The front of a laboratory pump's head needs a dark field for the pump's name. It goes on the block that the user lifts to change the tube.

Sizes are in millimetres, from the rotor's axis, seen from the front:

- **Surface:** flat chromed aluminium, 132 wide. Its top edge is 93.7 above the axis in the middle and falls at 19.5° towards corners of 22 radius. Beyond these edges the surface slopes back.
- **Lower edge of the surface:** an arch of 44 radius, whose top is 50.6 above the axis.
- **Name:** room for lettering 100 long and 20 high, in one piece.
- **Use:** wiped daily with water and 70% ethanol, by gloved hands. The edges must not lift.
- **Quantity:** 200 a year, with no money set aside for a cutting die.

Wiping is what loosens a label, so the outline is drawn to protect its edges. It follows the flat's sides and top 1 mm inside them, so the film never bends over onto the slope, where it would try to spring loose. The two upper corners keep a 21 mm radius, and the four lower ones are rounded to 2 mm, because a sharp corner is the first to peel.

The label is 130 mm wide and reaches from 52 to 92.7 mm above the rotor's axis. Its lower edge is straight at both sides, with an arch of 58 mm radius between. That keeps it at least 7 mm from the edge of the block's own arch and leaves the lettering its 100 × 20 mm above.

It is cut from black self-adhesive PET film, 0.3 mm thick, which stands water and ethanol. A laser cuts the outline straight from the drawing, so no die is needed.

The part in CadQuery (millimetres):

```python
"""Label."""

import cadquery as cq

FILM = 0.3
HEAD_HALF, HEAD_BOTTOM = 82, -75
BLOCK_BEVEL = (16, 6)

inset = BLOCK_BEVEL[0] + 1

# The block's front wall, drawn in by the inset.
label = (
    cq.Workplane("XY")
    .polyline([
        (HEAD_HALF, HEAD_BOTTOM),
        (HEAD_HALF, 88),
        (0, 117),
        (-HEAD_HALF, 88),
        (-HEAD_HALF, HEAD_BOTTOM),
    ])
    .close()
    .offset2D(-inset, "intersection")
    .extrude(FILM)
)
label = label.edges("|Z").edges(">>Y[-2]").fillet(38 - inset)
label = label.edges("|Z").edges(">Y").fillet(120 - inset)

# Only the brow above the round opening remains.
below = cq.Workplane("XY").box(200, 152, FILM, centered=(True, False, False)).translate((0, -100, 0))
opening = cq.Workplane("XY").circle(58).extrude(FILM)
label = label.cut(below).cut(opening)
label = label.edges("|Z").edges("<Y").fillet(2)

result = label
```
